A grapple tine for seabed rock is a hollow welded box, and this plate closes one of its two sides; six tines need twelve a year. From the pivot's axis, with x outward and y up, it joins an 80 mm pivot tube at (0, 0), an 80 mm cylinder boss at (−141, 51), a curved back whose inner face has 425 mm radius about (−255, −205), and a curved belly whose outward face has 480 mm radius about (−375, −385), the two meeting a digging tip near (89, −428). At 200 bar the cylinder puts up to 32 kN into this plate at the boss, the tip, 565 mm from the pivot, bites with 27 kN and pushes outward with up to 34 kN, and the box must flood and drain as it goes down to 3,000 m.

The plate is the web of a curved beam: back and belly carry the bending, and it carries the shear between them. The box is about 122 mm deep at 150 mm below the pivot and 62 mm at 300 mm below, so it thins as the tip's moment does.

I choose 10 mm S355. It is stronger than 316 and welds well to the other steels of the tine; paint and anodes protect it. At 300 mm below the pivot, the tip's 34 kN on two webs is 34,000 / (2 × 10 × 62) = 27 MPa of shear. Further down, back and belly run together and take over from the webs.

Round the cylinder's boss the plate forms an ear of 55 mm radius, which leaves about 15 mm outside the hole. Both large holes are 80.4 mm, so tube and boss slip in before welding.

Two 10 mm holes, one high at (80, −85) and one low at (118, −380), let water in and out. On deck the anodes don't protect the steel from sea water that stays in the box, so the low hole sits as near the foot as the welds of back and belly allow, with 8 mm beside it for each. About 0.1 l still stays in each tine; a hole at (128, −305), which ends 120 mm above the foot, would keep about 0.6 l. Across the low hole each web still has 16 mm, and even without help from back and belly the two would carry the tip's 34 kN with 34,000 / (2 × 10 × 16) = 106 MPa of shear, where S355 yields at about 205. The outline is laser-cut, and the same plate serves either side.

CAD program (CadQuery, mm):

```python
"""Tine side. Two close the tine's box, which floods and drains through their small holes."""

from math import acos, cos, degrees, radians, sin
import cadquery as cq

PLATE = 10
SLIP = 0.4  # play of a tube or boss in the cut hole that it is welded into
EYE_D = 80
BACK_T = 15
EAR_R = 55
TIP_T = 30


def polar(radius, angle):
    return cq.Vector(radius * cos(radians(angle)), radius * sin(radians(angle)), 0)


BACK_AT = cq.Vector(-255, -205, 0)
BACK_R = 425
SIDE_FROM = 40
BACK_TO = -33
TIP_ROOT, TIP_WAY = BACK_AT + polar(BACK_R + BACK_T - TIP_T, BACK_TO), polar(1, BACK_TO - 90)
BELLY_AT, BELLY_R, BELLY_FROM = cq.Vector(-375, -385, 0), 470, 50
BELLY_TO = BACK_TO - 90 + degrees(acos((TIP_ROOT - BELLY_AT).dot(TIP_WAY) / BELLY_R))  # it ends on the tip's root
TINE_ARM = polar(150, 160)
TINE_VENT_D, TINE_VENTS = 10, [(80, -85), (118, -380)]  # the low one drains the foot, and leaves 8 to each side for the welds

back = [BACK_AT + polar(BACK_R, a) for a in (SIDE_FROM, 0, BACK_TO + 3)]
belly = [BELLY_AT + polar(BELLY_R + PLATE, a) for a in (BELLY_TO + 2.5, 25, BELLY_FROM)]
heel = BELLY_AT + polar(BELLY_R, BELLY_FROM)
ear = [TINE_ARM + polar(EAR_R, a) for a in (255, 80)]

result = (
    cq.Workplane("XY")
    .moveTo(back[0].x, back[0].y)
    .threePointArc(back[1], back[2])
    .lineTo(belly[0].x, belly[0].y)
    .threePointArc(belly[1], belly[2])
    .lineTo(heel.x, heel.y)
    .lineTo(ear[0].x, ear[0].y)
    .lineTo(ear[1].x, ear[1].y)
    .close()
    .extrude(PLATE)
    .union(cq.Workplane("XY").pushPoints([TINE_ARM]).circle(EAR_R).extrude(PLATE))
    .cut(cq.Workplane("XY").pushPoints([(0, 0), TINE_ARM]).circle((EYE_D + SLIP) / 2).extrude(PLATE))
    .cut(cq.Workplane("XY").pushPoints(TINE_VENTS).circle(TINE_VENT_D / 2).extrude(PLATE))
)
```
